Route a helium line from a crankcase up to its hose coupling. Datum is the centre of the inlet port on the crankcase's top face, with z up. A stainless foot on the port has a weld socket 12.75 mm wide, from z = 3 to 7. The coupling's adapter has the same socket facing down at y = −80.5, from z = 124 to 128, in the same plane x = 0.

A motor housing stands beside it, its axis at x = 67, y = −12. It has a cap 130 mm across between z = 86 and 100.

The line carries about 2 g/s at 20 bar, and the relief valve opens at 24. A hose may pull 50 N sideways on the coupling, 180 mm above the datum. Both ends will be TIG welded. 600 a year.

A straight riser from the port would run into the motor's cap by about 3 mm, so the line has to step sideways before it gets that high. Two equal bends of 62° do it in one plane, and the tube arrives upright in the adapter. It stays about 18 mm clear of the cap.

I use stock half-inch 304L tube, 12.7 mm outside and 8.5 inside, which fits both sockets and welds to them. Stock tube may run 0.13 mm over size, though, and the sockets leave only 0.05, so the last 5 mm of any end above 12.7 is ground down to that before welding. Helium moves through it at about 11 m/s.

The thick wall is for the hose, not the gas. At the foot, 50 N × 173 mm / 161 mm³ gives 54 MPa. A pull across the line's plane also twists the tube, and 50 N × 80.5 mm / 322 mm³ is 12.5 MPa of shear. Together they count as 58 MPa, against 170 for annealed steel; 24 bar adds about 5.

The bends have a 32 mm centreline radius, two and a half diameters, with one setting of the bender for both. Straight lengths of 14.8 and 29 mm remain at the ends for the sockets and the clamping.

The part in OpenSCAD (millimetres):

```openscad
// Supply tube. The origin is the centre of its lower end, 3 mm above the port's face.

$fn = 96;

SOCKET = 4;
CASE_TOP = 47;
LINE_D = 12.7;
LINE_BORE = 8.5;
ADAPTER_Z = 171;
SUPPLY_Y = -68.5;
SUPPLY_KNEE = 84;
SUPPLY_BEND = 62;
SUPPLY_R = 32;
FOOT_T = 7;
SUPPLY_Z = CASE_TOP + FOOT_T - SOCKET;
VALVE_Y = 12;

BEND_STEPS = 32;
eps = 0.01;

// corners of the centre line, [y, z]
SUPPLY = [for (p = [
    [VALVE_Y, SUPPLY_Z], [VALVE_Y, SUPPLY_KNEE],
    [SUPPLY_Y, SUPPLY_KNEE + (VALVE_Y - SUPPLY_Y) / tan(SUPPLY_BEND)], [SUPPLY_Y, ADAPTER_Z + SOCKET]
]) p - [VALVE_Y, SUPPLY_Z]];

// A round rod along an S-shaped way: up, over towards -y by angle, and up again.
// Both ends run on by extra.
module bent_rod(d, radius, angle, way, extra = 0) {
    tangent = radius * tan(angle / 2);
    c1 = way[1] + [-radius, -tangent];
    c2 = way[2] + [radius, tangent];

    // each station: centre [y, z] and tilt from vertical
    stations = concat(
        [[way[0] - [0, extra], 0]],
        [for (i = [0 : BEND_STEPS]) let (a = angle * i / BEND_STEPS)
            [c1 + radius * [cos(a), sin(a)], a]],
        [for (i = [0 : BEND_STEPS]) let (a = angle * (1 - i / BEND_STEPS))
            [c2 - radius * [cos(a), sin(a)], a]],
        [[way[3] + [0, extra], 0]]
    );
    n = $fn;
    last = len(stations) - 1;

    polyhedron(
        points = [for (s = stations, j = [0 : n - 1])
            let (t = 360 * j / n, u = d / 2 * cos(t), v = d / 2 * sin(t))
            [u, s[0][0] + v * cos(s[1]), s[0][1] + v * sin(s[1])]],
        faces = concat(
            [[for (j = [0 : n - 1]) j]],
            [for (i = [0 : last - 1], j = [0 : n - 1]) let (k = (j + 1) % n)
                [i * n + j, (i + 1) * n + j, (i + 1) * n + k, i * n + k]],
            [[for (j = [n - 1 : -1 : 0]) last * n + j]]
        ),
        convexity = 4
    );
}

module bent_tube(d, inside, radius, angle, way) {
    difference() {
        bent_rod(d, radius, angle, way);
        bent_rod(inside, radius, angle, way, eps);
    }
}

bent_tube(LINE_D, LINE_BORE, SUPPLY_R, SUPPLY_BEND, SUPPLY);
```
